A toy loader's arm hangs between two masts, which the child bolts up. We need that mast, the same piece left and right.

Datum: centre of its foot on the cross beam; x fore and aft, z up.
- Beam: 24 mm wide, with 4.4 mm holes coming up at x = ±8.
- Brace and suspension strut: M4 screws at x = ±8, z = 42.5.
- Arm: 4 mm shafts at x = 0, z = 116.5 and 166.5.
- Lift gearbox, on the left mast's outer face: an 8.4 mm rotating hub at x = 0, z = 76.5; 2.9 mm screws at (8, 111.5) and (-8, 53.5).
- The two inner faces stand 60 mm apart, the outer faces 74 mm.
- Load: up to 0.9 N m fore and aft on one mast.
- Height limit: 200 mm.
- Indoor use; structure on view.
- 60,000 a year.

The foot needs two threads 16 mm apart, end-on in a bar only 7 mm thick. An extruded section gives them for nothing: two 3.3 mm ports run its whole length and are tapped M4 for 10.5 mm at the foot. The section is 24 × 7 mm, matching the beam and the space between the faces, in 6063-T6, sawn to 177 mm. That leaves 10.5 mm above the upper shaft.

Strength doesn't set the section. At the brace holes it keeps a modulus of roughly 290 mm³, so 0.9 N m gives about 3 MPa.

Cross holes are drilled in a jig: 4.4 mm for the brace, 4.2 mm for the shafts, 8.5 mm for the hub and 3.2 mm for the gearbox. Both masts get all of them. The right one doesn't use the gearbox holes, but there is one piece to make, pack and find in the box. Black anodising finishes the visible faces.

The model, in FreeCAD:

```python
"""Upright."""

import math
import FreeCAD as App
import Part
from FreeCAD import Vector

CLEAR = 3.2
M4_CLEAR = 4.4
SHAFT_HOLE = 4.2
BAR_W, BAR_T, BAR_WALL, PORT_X, PORT_D, SLOT_W, PORT_THREAD = 24, 7, 1.0, 8, 3.3, 3, 10.5
BEAM_Z = 79
BEAM_TOP = BEAM_Z + BAR_T / 2
UPRIGHT_TOP = 259.5
BRACE_Z = 125
LIFT_Z = 199
LINK_RISE = 50
LIFT_MODULE = 0.8
LIFT_GEAR_Z = 85
LIFT_PINION_Z = 15
LIFT_AXLE_Z = LIFT_Z - LIFT_MODULE * (LIFT_GEAR_Z + LIFT_PINION_Z) / 2
LIFT_AXLE_HOLE = 8.5
LIFT_EARS = [(-PORT_X, 35), (PORT_X, -23)]


def outline(corners):
    """A face through corners (x, y) or (x, y, radius)."""
    points, turns = [Vector(c[0], c[1], 0) for c in corners], []
    for k, (p, corner) in enumerate(zip(points, corners)):
        r = corner[2] if len(corner) > 2 else 0
        if not r:
            turns.append((p,))
            continue
        a = (points[k - 1] - p).normalize()
        b = (points[(k + 1) % len(points)] - p).normalize()
        half = a.getAngle(b) / 2
        middle = (a + b).normalize()
        turns.append((p + a * (r / math.tan(half)), p + middle * (r / math.sin(half) - r), p + b * (r / math.tan(half))))
    edges = []
    for s, t in zip(turns, turns[1:] + turns[:1]):
        if len(s) == 3:
            edges.append(Part.Arc(*s).toShape())
        edges.append(Part.LineSegment(s[-1], t[0]).toShape())
    return Part.Face(Part.Wire(edges))


def bar_section():
    """Two closed cells, each with a screw port, and a slot between them that opens to +y."""
    x, y, ring = SLOT_W / 2 + 1.2, BAR_T / 2 - BAR_WALL, PORT_D / 2 + 1.2
    w, t, slot = BAR_W / 2, BAR_T / 2, SLOT_W / 2
    section = outline([(-w, -t, 0.5), (w, -t, 0.5), (w, t, 0.5), (slot, t), (slot, -y), (-slot, -y), (-slot, t), (-w, t, 0.5)])
    for s in (-1, 1):
        cell = outline([(s * x, -y, 0.5), (s * (PORT_X - 1), -y, 0.5), (s * (PORT_X - ring), -1.1, 1), (s * (PORT_X - ring), 1.1, 1), (s * (PORT_X - 1), y, 0.5), (s * x, y, 0.5)])
        port = Part.Face(Part.Wire(Part.makeCircle(PORT_D / 2, Vector(s * PORT_X, 0, 0))))
        section = section.cut(cell).cut(port)
    return section


def bar(length, cross):
    """A length of the extrusion with cross holes (x, z, d), its ports tapped M4 at the foot."""
    part = bar_section().extrude(Vector(0, 0, length))
    for x, z, d in cross:
        part = part.cut(Part.makeCylinder(d / 2, 2 * BAR_T, Vector(x, -BAR_T, z), Vector(0, 1, 0)))
    for x in (-PORT_X, PORT_X):
        part = part.cut(Part.makeCylinder(4 / 2, PORT_THREAD, Vector(x, 0, 0)))
    return part


BRACE_HOLES = [(x, BRACE_Z - BEAM_TOP, M4_CLEAR) for x in (-PORT_X, PORT_X)]

result = bar(UPRIGHT_TOP - BEAM_TOP, [
    *BRACE_HOLES,
    *((0, LIFT_Z + up - BEAM_TOP, SHAFT_HOLE) for up in (0, LINK_RISE)),
    (0, LIFT_AXLE_Z - BEAM_TOP, LIFT_AXLE_HOLE),
    *((-x, LIFT_AXLE_Z + y - BEAM_TOP, CLEAR) for x, y in LIFT_EARS),
])
Part.show(result)
```
